Design the fixed base of a six-axis robot arm. Datum: centre of its underside, x rearward, z up, in mm.

- Below: a 250 square steel plate with M10 threads at (±97, ±97) and 6 mm pins, 10 high: a round one at (−72, −97) and a diamond pin at (72, 97).
- Above: the waist reducer, 86 across, seats at z = 173 with a 66 pilot and twelve M4 threads on a 77 circle.
- The turning shoulder's 208 skirt passes at z = 184. It needs an M10 stop screw at x = 116, and a 4 mm zero pin along y at x = 6, z = 199.
- Motor: 60 square, at x = 84.8, hanging 112 below z = 130. It leaves rearward with its 110 wide plate, held by M5 screws at (131, ±48).
- A sheet box, inside y ±73 and z 10 to 168, slips over x = 124 to 138. M4 screws hold it at x = 131: at z = 30, 90 and 150 in each side, at y = ±56 below and at y = 62 above.
- More M4 threads: in the rear face at y = ±58, z = 123, for the bar that tensions the motor's belt; and at x = 131 in the throat, for a cable clip (floor, y = −28) and three earth lugs (floor, y = 28; wall at y = −66, z = 56 and 68).

Loads: 200 N m tilting, 162 N m about z. Indoors; 200 a year.

The base must be a stiff shell that a motor can leave by the back. I sand-cast it in A356 round one core, which forms the barrel, the rear throat and the hole in the deck. Seats are then milled and the rest painted, except under the three earth lugs: there the throat is masked, because a lug must lie on bare metal.

- The deck is 15 mm thick, because it carries the 200 N m as a plate in bending. Under the reducer it is milled to 10 mm, and twelve M4 screws come up from below.
- The foot is 222 mm square and 18 mm thick. Its corners put the M10 screws outside the barrel, where a key reaches them.
- Four ledges in the throat carry the motor's plate at z = 130, so the drive slides out like a drawer. Two 9.5 mm holes in the roof let a key down to its screws.
- A spigot milled round the throat locates the sheet box.
- A small post on the deck, inside the skirt, takes the zero pin.
- Outer walls have 1 to 1.5° of draft.

The model, in CadQuery:

```python
"""Base."""

import math
import cadquery as cq

UP = (0, 0, 1)
DOWN = (0, 0, -1)
REAR = (1, 0, 0)
CENTRE = [(0, 0)]
PITCH = {3: 0.5, 4: 0.7, 5: 0.8, 6: 1, 8: 1.25, 10: 1.5, 12: 1.5}
CLEAR = {3: 3.4, 4: 4.5, 5: 5.5, 6: 6.6, 8: 9, 10: 11}
WASHER = {4: (4.3, 9, 0.8), 5: (5.3, 10, 1), 6: (6.4, 12, 1.6), 10: (10.5, 20, 2)}  # ISO 7089


class Bolts:
    """Like screws, whose tapped holes open at level along the axis of out; the heads bear grip further out."""

    def __init__(self, m, length, grip, out, level, spots, wall=0):
        self.m = m
        self.length = length
        self.grip = grip
        self.out = out
        self.level = level
        self.spots = spots
        self.wall = wall  # of a hole that is tapped through

    @property
    def points(self):
        return [point(self.out, self.level, spot) for spot in self.spots]

    @property
    def depth(self):
        return (self.wall or self.length - self.grip) + 2.5 * PITCH[self.m]

    @property
    def drilled(self):
        return self.depth + 2 * PITCH[self.m]

    @property
    def core(self):
        return round(self.m - PITCH[self.m], 1)


class Hollow:
    """Hollow-shaft strain-wave reducer: face of the fixed hub at z = 0, output ring toward +z."""

    def __init__(self, hub, hub_pilot, hub_spots):
        self.hub = hub
        self.hub_pilot = hub_pilot
        self.hub_spots = hub_spots


def point(way, level, spot):
    """The point at level along the axis of way; spot gives its other two coordinates."""
    u, v = spot
    if way[0]:
        return level, u, v
    if way[1]:
        return u, level, v
    return u, v, level


def circle(pcd, count, start=0.0):
    return [polar(pcd / 2, start + 360 * k / count) for k in range(count)]


def polar(radius, angle):
    return radius * math.cos(math.radians(angle)), radius * math.sin(math.radians(angle))


def grid(xs, ys):
    return [(x, y) for x in xs for y in ys]


SHOULDER_HEIGHT = 344
DRAFT = 1.5
STOCK = 2.5
LEAD = 0.5
PILOT_PLAY = 0.03
ZERO_HOLE = 4
J1_GEAR = Hollow(86, 66, circle(77, 12, 15))
PLATE = 6
FOOT, FOOT_THICK, BASE_D, BASE_TOP, BASE_WALL = 222, 18, 208, 183, 6
DECK_UNDER, DECK_TOP, DECK_PLATE = 163, 173, 179
BOX_HALF, BOX_BOTTOM, BOX_TOP, BOX_START = 75, 8, 170, 124
SHEET, SPIGOT_END, THROAT_HALF, THROAT_FLOOR = 2, 138, 66, 16
FOOT_BOLTS = Bolts(10, 30, FOOT_THICK + WASHER[10][2], UP, 0, grid((-97, 97), (-97, 97)))
DOWELS = [(-72, -97), (72, 97)]
DOWEL = 6
J1_MOTOR_Z = 130
LEDGES, LEDGE_Y, LEDGE_THICK, LEDGE_CUTTER = [(74, 88), (124, SPIGOT_END)], 38, 12, 20  # in the throat, under the motor's plate
ZERO_POST, ZERO_POST_TOP = ((-2, 14), (-92, -82)), 206  # inside the skirt
J1_HUB_BOLTS = Bolts(4, 20, DECK_TOP - DECK_UNDER, DOWN, DECK_TOP, J1_GEAR.hub_spots)
J1_PLATE_BOLTS = Bolts(5, 16, PLATE + WASHER[5][2], UP, J1_MOTOR_Z, grid([131], (-48, 48)))
KEY_HOLE = 9.5
BAR_BOLTS = Bolts(4, 14, PLATE, REAR, SPIGOT_END, grid((-58, 58), [J1_MOTOR_Z - 7]))
STOP_ROLLER = (10.2, 22, 13)  # bore, outside and height of the roller on the shoulder joint's stop screw
J1_STOP_BOLT = Bolts(10, 30, STOP_ROLLER[2], UP, BASE_TOP, [(116, 0)], BASE_TOP - DECK_UNDER)
SEAT_X = (BOX_START + SPIGOT_END) / 2
HOOD_BOLTS = {side: Bolts(4, 8, SHEET, (0, side, 0), side * (BOX_HALF - SHEET), grid([SEAT_X], (30, 90, 150)), BOX_HALF - SHEET - THROAT_HALF)
              for side in (-1, 1)}
FLOOR_BOLTS = Bolts(4, 8, SHEET, DOWN, BOX_BOTTOM + SHEET, grid([SEAT_X], (-56, 56)))
ROOF_BOLTS = Bolts(4, 8, SHEET, UP, BOX_TOP - SHEET, [(SEAT_X, 62)])
THROAT_THREADS = [Bolts(4, 8, SHEET, DOWN, BOX_BOTTOM + SHEET, grid([SEAT_X], (28, -28))),
                  Bolts(4, 8, SHEET, (0, -1, 0), SHEET - BOX_HALF, grid([SEAT_X], (56, 68)), BOX_HALF - SHEET - THROAT_HALF)]
SKIRT_ZERO = (6, -145)
POST_ZERO = (SKIRT_ZERO[0], SKIRT_ZERO[1] + SHOULDER_HEIGHT)


def rounds(d, start, end, spots=CENTRE, taper=0.0):
    """Upright cylinders or cones from start up to end."""
    return cq.Workplane("XY", origin=(0, 0, start)).pushPoints(spots).circle(d / 2).extrude(end - start, taper=taper)


def block(way, us, vs, start, end, radius=0.0, taper=0.0):
    """A prism along the axis of way, over the ranges us and vs of the other two coordinates."""
    plan = cq.Sketch().rect(abs(us[1] - us[0]), abs(vs[1] - vs[0]))
    if radius:
        plan = plan.vertices().fillet(radius)
    origin = point(way, start, (sum(us) / 2, sum(vs) / 2))
    return cq.Workplane({UP: "XY", REAR: "YZ"}[way], origin=origin).placeSketch(plan).extrude(end - start, taper=taper)


def turned(profile):
    """Revolves a closed profile of (diameter, level) about the Z axis."""
    points = [(d / 2, level) for d, level in profile]
    return cq.Workplane("XZ").polyline(points).close().revolve(360, (0, 0, 0), (0, 1, 0))


def bore(d, mouth, floor, lead=LEAD):
    """A machined seat with a lead-in at its mouth."""
    inward = math.copysign(1, floor - mouth)
    return turned([(0, mouth), (d + 2 * lead, mouth), (d, mouth + inward * lead), (d, floor), (0, floor)])


def tapped(body, *sets):
    for bolts in sets:
        drill = turned([(0, 0), (bolts.m, 0), (bolts.m, -bolts.depth), (bolts.core, -bolts.depth),
                        (bolts.core, -bolts.drilled), (0, -bolts.drilled - 0.18 * bolts.core)]).solids().val()
        holes = [drill.moved(cq.Location(cq.Plane(origin=p, normal=bolts.out))) for p in bolts.points]
        body = body.cut(cq.Compound.makeCompound(holes))
    return body


def base_skin():
    """The base as cast, with its stock; it is drawn upward from its underside."""
    barrel = BASE_D + BASE_TOP * math.tan(math.radians(1))
    pocket = (
        cq.Workplane("YX", origin=(0, 0, BASE_TOP + STOCK))
        .circle((BASE_D - 2 * BASE_WALL - 4) / 2)
        .extrude(BASE_TOP + STOCK - DECK_PLATE, taper=10)
    )
    return (
        block(UP, (-FOOT / 2, FOOT / 2), (-FOOT / 2, FOOT / 2), -STOCK, FOOT_THICK, 10, taper=DRAFT)
        .union(rounds(barrel, -STOCK, BASE_TOP + STOCK, taper=1))
        .union(block(UP, (0, SPIGOT_END + 2 * STOCK), (-BOX_HALF - 3, BOX_HALF + 3), -STOCK, BOX_TOP, 4, taper=1))
        .edges()
        .filter(lambda e: e.geomType() == "CIRCLE" and abs(e.Center().z - FOOT_THICK) < 0.01 and e.radius() > 50)
        .fillet(4)
        .union(block(UP, (98, BOX_START + 3), (-17, 17), BOX_TOP, BASE_TOP + STOCK, 4, taper=3))
        .cut(pocket)
        .union(block(UP, *ZERO_POST, DECK_PLATE, ZERO_POST_TOP, 2, taper=DRAFT))
    )


def base_room():
    """The base's core: the barrel, the throat, and the hole in the deck."""
    inside = BASE_D - 2 * BASE_WALL
    hub_seat = (
        cq.Workplane("YX", origin=(0, 0, DECK_UNDER + 1))
        .circle((J1_GEAR.hub + 6) / 2)
        .extrude(1 + STOCK, taper=20)
    )
    room = (
        rounds(inside + 2, -STOCK, DECK_UNDER + 1, taper=1)
        .edges(">Z")
        .fillet(5)
        .union(block(REAR, (-THROAT_HALF, THROAT_HALF), (THROAT_FLOOR, DECK_UNDER), 60, SPIGOT_END + 2 * STOCK, 6))
        .cut(hub_seat)
    )
    for start, end in LEDGES:
        for side in (-1, 1):
            room = room.cut(block(UP, (start, end + 2 * STOCK * (end == SPIGOT_END)), (side * LEDGE_Y, side * THROAT_HALF),
                                  J1_MOTOR_Z - LEDGE_THICK, J1_MOTOR_Z + STOCK))
    return room.union(rounds(J1_GEAR.hub_pilot - 2 * STOCK, DECK_UNDER - 5, DECK_PLATE))


RIM_INSIDE = BASE_D - 2 * BASE_WALL - 8

rim = cq.Workplane("XY", origin=(0, 0, BASE_TOP)).circle(150).circle(RIM_INSIDE / 2).extrude(STOCK)
part = (
    base_skin()
    .cut(base_room())
    .cut(block(UP, (-150, 150), (-150, 150), -STOCK, 0))
    .cut(rim)
    .cut(rounds(J1_GEAR.hub + 3, DECK_TOP, BASE_TOP))
    .cut(bore(J1_GEAR.hub_pilot + PILOT_PLAY, DECK_TOP, DECK_UNDER - STOCK))
    .cut(rounds(J1_GEAR.hub + 1, DECK_UNDER - STOCK, DECK_UNDER))
    .cut(block(REAR, (1 - THROAT_HALF, THROAT_HALF - 1), (J1_MOTOR_Z, J1_MOTOR_Z + LEDGE_CUTTER + 1),
               LEDGES[0][0] - 1, SPIGOT_END, LEDGE_CUTTER / 2))
    .cut(rounds(KEY_HOLE, DECK_UNDER - 1, BOX_TOP, J1_PLATE_BOLTS.spots))
)

# Spigot for the rear box
spigot = block(REAR, (SHEET - BOX_HALF, BOX_HALF - SHEET), (BOX_BOTTOM + SHEET, BOX_TOP - SHEET), BOX_START, BOX_START + 30, 3)
part = (
    part
    .cut(block(REAR, (-100, 100), (-21, 199), BOX_START, BOX_START + 30).cut(spigot))
    .cut(block(REAR, (-100, 100), (0, BASE_TOP), SPIGOT_END, SPIGOT_END + 20))
)

part = (
    part
    .cut(rounds(CLEAR[J1_HUB_BOLTS.m], DECK_UNDER, DECK_TOP, J1_HUB_BOLTS.spots))
    .cut(rounds(CLEAR[FOOT_BOLTS.m], 0, FOOT_BOLTS.grip, FOOT_BOLTS.spots))
)
for x, y in DOWELS:
    part = part.cut(bore(DOWEL + 0.02, 0, FOOT_THICK).translate((x, y, 0)))
near, far = ZERO_POST[1]
part = part.cut(cq.Workplane("XZ", origin=(0, far, 0)).pushPoints([POST_ZERO]).circle(ZERO_HOLE / 2).extrude(far - near))
part = tapped(part, J1_PLATE_BOLTS, BAR_BOLTS, J1_STOP_BOLT, *THROAT_THREADS, FLOOR_BOLTS, ROOF_BOLTS, HOOD_BOLTS[-1], HOOD_BOLTS[1])

result = part
```
